Please design the seal between the transformer's tank and its bolted cover. It has to keep mineral oil in for the unit's life.

Cover and rim are both 1604 x 634 outside, and the rim's flat face is 50 mm wide. Square steel bars of 4 x 4 mm run along the rim's outer edge, and the cover is bolted down onto them, so the seal is left exactly 4 mm of height.

From the centre of the cover, the M10 bolts stand as follows:
- 17 on each long side, at y = ±300, 90 apart about the middle;
- 8 on each end, at x = ±785, evenly spaced from y = -300 to 300.

Pressure inside runs from -22 to +21 kPa, with 35 kPa at the type test. The oil reaches 100 °C at the top, and the cold limit is -25 °C. 200 a year.

The steel bars fix the squeezed height at 4 mm, so free thickness alone sets the squeeze. I take 5 mm sheet: 1 mm in 5 is 20 %, however hard the bolts are pulled.

Nitrile rubber stands hot mineral oil. The frame is cut from sheet in one piece, because every glued joint would be a place to leak.

It measures 1592 x 622 outside and is 32 mm wide. The 50 bolts pass through it in 12 mm holes, but they go in from above only once the cover is down. Until then the bars round the frame keep it from straying outward by more than 2 mm, but nothing keeps its long, limp sides from sagging inward. So it is laid with its holes over the rim's and stuck down with a few dabs of nitrile contact adhesive, outside the line of the bolts, where they can't open a way for the oil. The holes sit toward the outer edge: 15 mm of unbroken rubber lies between them and the oil, and 5 mm outside.

Squeezed rubber keeps its volume, so 32 x 5 wants to become 40 x 4. The frame therefore stops 2 mm short of the bars, and 12 mm of rim stays free on the inside for the rest of the spread.

The part in FreeCAD (millimetres):

```python
"""Cover gasket."""

import FreeCAD as App
import Part
from FreeCAD import Vector

TANK_L, TANK_W = 1520, 550  # over the upright legs of the rim's angle steel
RIM_W = 50
RIM_T = 8
RIM_OUT = RIM_W - RIM_T
GASKET_T = 5
GASKET_W = 32
GASKET_IN = 6
COVER_L = TANK_L + 2 * RIM_OUT
COVER_W = TANK_W + 2 * RIM_OUT
BOLT_OUT, BOLT_HOLE, SIDE_BOLTS, SIDE_BOLT_PITCH, END_BOLTS = 25, 12, 17, 90, 8
BOLT_X, BOLT_Y = TANK_L / 2 + BOLT_OUT, TANK_W / 2 + BOLT_OUT
END_BOLT_PITCH = 2 * BOLT_Y / (END_BOLTS - 1)
SIDES = (-1, 1)


def row(count, pitch):
    """Evenly spaced places about zero."""
    return [(k - (count - 1) / 2) * pitch for k in range(count)]


def rounded_plate(length, width, radius):
    """Plate of the gasket's thickness, centred on the origin, with rounded corners."""
    plate = Part.makeBox(length, width, GASKET_T, Vector(-length / 2, -width / 2, 0))
    corners = [e for e in plate.Edges if abs(e.CenterOfMass.z - GASKET_T / 2) < 1e-6]
    return plate.makeFillet(radius, corners)


LONG_RIM_HOLES, END_RIM_HOLES = [-BOLT_X, *row(SIDE_BOLTS, SIDE_BOLT_PITCH), BOLT_X], row(END_BOLTS, END_BOLT_PITCH)  # a long side's first and last are the corner bolts, which are counted with the ends
COVER_BOLTS = [(x, s * BOLT_Y) for s in SIDES for x in LONG_RIM_HOLES[1:-1]] + [(s * BOLT_X, y) for s in SIDES for y in END_RIM_HOLES]

outer = rounded_plate(COVER_L - 2 * GASKET_IN, COVER_W - 2 * GASKET_IN, 4)
inner = rounded_plate(COVER_L - 2 * (GASKET_IN + GASKET_W), COVER_W - 2 * (GASKET_IN + GASKET_W), 4)
holes = [Part.makeCylinder(BOLT_HOLE / 2, GASKET_T, Vector(x, y, 0)) for x, y in COVER_BOLTS]

result = outer.cut(inner).cut(holes)
Part.show(result)
```
